Each end of each stator tooth needs a piece that carries the coil round the tooth's end and keeps wire off the steel.

From the stack's end face and the motor axis: a tooth is 7.4 mm wide between its tip shoulder at 28 mm radius and the yoke at 39.5. There are twelve teeth. Slot paper lines the slot from 28.9 mm radius outward. It stands 3 mm out of the stack at both ends, close beside the tooth, and its back along the yoke stands out 10.3 mm. The coil has 60 turns of 0.71 mm wire, laid by a 2 mm wide needle that passes between neighbouring teeth. Its heads build up 3 mm at the tip and 4.6 mm at the yoke. At the rear, a circuit board of up to 39 mm radius rests on these pieces, 8.3 mm from the stack. Nothing may reach past 41 mm radius.

The winding may stay at 140 °C and runs from a 310 V supply. The piece must hold itself in place until the coil is wound. Twelve teeth with two ends each make 72,000 a year.

At 140 °C beside live copper I choose PPS with 40 % glass, injection moulded and parted on the face that lies on the stack.

A cap 3.6 mm high covers the tooth's end, with 0.6 mm rounded corners for the wire. It is hollow from below, with 1.2 mm walls, so it has no thick core to sink.

Two 0.9 mm cheeks hold the coil. The inner one is 8.3 mm high and carries the board. The outer is 10.3 mm high, above the taller heads, and stands outside the board's edge. The inner cheek is 12.4 mm wide, which leaves about 2.5 mm to its neighbour for the needle.

Two legs reach 5 mm into the slots. They fill the 0.9 mm between tooth tip and slot paper, and locate the cap until the wire ties it down. Plain legs don't hold it: they fit the tooth size for size at the root and taper away from it by 0.04 mm at their ends, so nothing grips and a cap can drop off before it is wound. So each leg has a half-round crush rib on its face against the tooth, 0.35 mm wide and 0.1 mm proud at the root. The ribs stand 7.2 mm apart there on a 7.4 mm tooth, so 0.1 mm is still left to grip if tooth and moulding together come out 0.1 mm loose. Each rib runs out to nothing 2.4 mm down, about halfway: the free ends lead the cap on, and the squeeze stays near the root, where it bends the brittle legs least.

The model, in FreeCAD:

```python
"""Insulator. A closed cap for a tooth's end, with two cheeks and two legs: z = 0 lies on the stack's end, and the tooth points along -Y."""

import math
import FreeCAD as App
import Part
from FreeCAD import Vector

DRAFT_LIGHT = 1
SHEET_CORNER = 0.3
TOOTH_W = 7.4
TIP_Y = 28
YOKE_Y = 39.5
CAP_T, CAP_WALL, CAP_R, LEG_L, LEG_DRAFT = 3.6, 1.2, 0.6, 5, 0.5
CHEEK_T, INNER_CHEEK, OUTER_CHEEK = 0.9, (6.2, 8.3), (6.5, 10.3)  # half width and height
RIB_H, RIB_L = 0.1, 4  # crush rib: how far it stands proud at the leg's root, and the length of its cone, whose point lies inside the leg
LIP_Y = TIP_Y + CHEEK_T


def lean(height, angle):
    return height * math.tan(math.radians(angle))


def polygon(points):
    return Part.makePolygon(points + points[:1])


def slab(x, y, z, width, height, radius=0.0):
    """Outline of a rectangle centred on x, y, with rounded corners if it has a radius."""
    dx, dy = width / 2 - radius, height / 2 - radius
    centres = [Vector(x + sx * dx, y + sy * dy, z) for sx, sy in ((1, 1), (-1, 1), (-1, -1), (1, -1))]
    if not radius:
        return polygon(centres)
    arcs = [
        Part.ArcOfCircle(Part.Circle(c, Vector(0, 0, 1), radius), i * math.pi / 2, (i + 1) * math.pi / 2)
        for i, c in enumerate(centres)
    ]
    edges = []
    for i, arc in enumerate(arcs):
        edges.append(arc.toShape())
        edges.append(Part.LineSegment(arc.EndPoint, arcs[(i + 1) % 4].StartPoint).toShape())
    return Part.Wire(edges)


def prism(x, y, width, height, z1, draft, radius=0.0):
    """A slab from z = 0 up to z1 that narrows toward z1."""
    inset = lean(z1, draft)
    end_radius = radius - inset if radius else 0.0
    return Part.makeLoft([
        slab(x, y, 0, width, height, radius),
        slab(x, y, z1, width - 2 * inset, height - 2 * inset, end_radius),
    ], True, True)


foot, top = TOOTH_W / 2, TOOTH_W / 2 - lean(CAP_T, DRAFT_LIGHT)


def leg_outline(z):
    inset = lean(-z, LEG_DRAFT)
    x0, x1 = foot + inset, INNER_CHEEK[0] - inset
    y0, y1 = TIP_Y + inset, LIP_Y - inset
    corner = SHEET_CORNER - (2 - math.sqrt(2)) * inset  # all five sides move in by the same inset
    return polygon([
        Vector(x0 + corner, y0, z),
        Vector(x1, y0, z),
        Vector(x1, y1, z),
        Vector(x0, y1, z),
        Vector(x0, y0 + corner, z),
    ])


leg = Part.makeLoft([leg_outline(0), leg_outline(-LEG_L)], True, True)
legs = [leg, leg.mirror(Vector(0, 0, 0), Vector(1, 0, 0))]

cap_y = TIP_Y + CHEEK_T / 2
cap = Part.Face(polygon([
    Vector(-foot, cap_y, 0),
    Vector(foot, cap_y, 0),
    Vector(top, cap_y, CAP_T),
    Vector(-top, cap_y, CAP_T),
])).extrude(Vector(0, YOKE_Y - TIP_Y, 0))
cap = cap.makeFillet(CAP_R, [
    e for e in cap.Edges
    if abs(e.CenterOfMass.z - CAP_T) < 0.01 and abs(e.CenterOfMass.x) > top / 2
])

cheeks = [
    prism(0, y + CHEEK_T / 2, 2 * half, CHEEK_T, height, LEG_DRAFT)
    for (half, height), y in ((INNER_CHEEK, TIP_Y), (OUTER_CHEEK, YOKE_Y))
]
pocket = prism(0, (LIP_Y + YOKE_Y) / 2, TOOTH_W - 2 * CAP_WALL, YOKE_Y - LIP_Y - CAP_WALL / 2, CAP_T - CAP_WALL, DRAFT_LIGHT, 0.5)

rib_y = (TIP_Y + SHEET_CORNER + LIP_Y) / 2  # middle of the leg's flat against the tooth
ribs = [  # the ribs grip the tooth until the coil is wound
    Part.makeCone(0, 2 * RIB_H, RIB_L, Vector(x, rib_y, -RIB_L))
    for x in (foot + RIB_H, -foot - RIB_H)
]

body = cap.multiFuse(cheeks + legs).removeSplitter()
result = body.cut(pocket).multiFuse(ribs).removeSplitter()
Part.show(result)
```
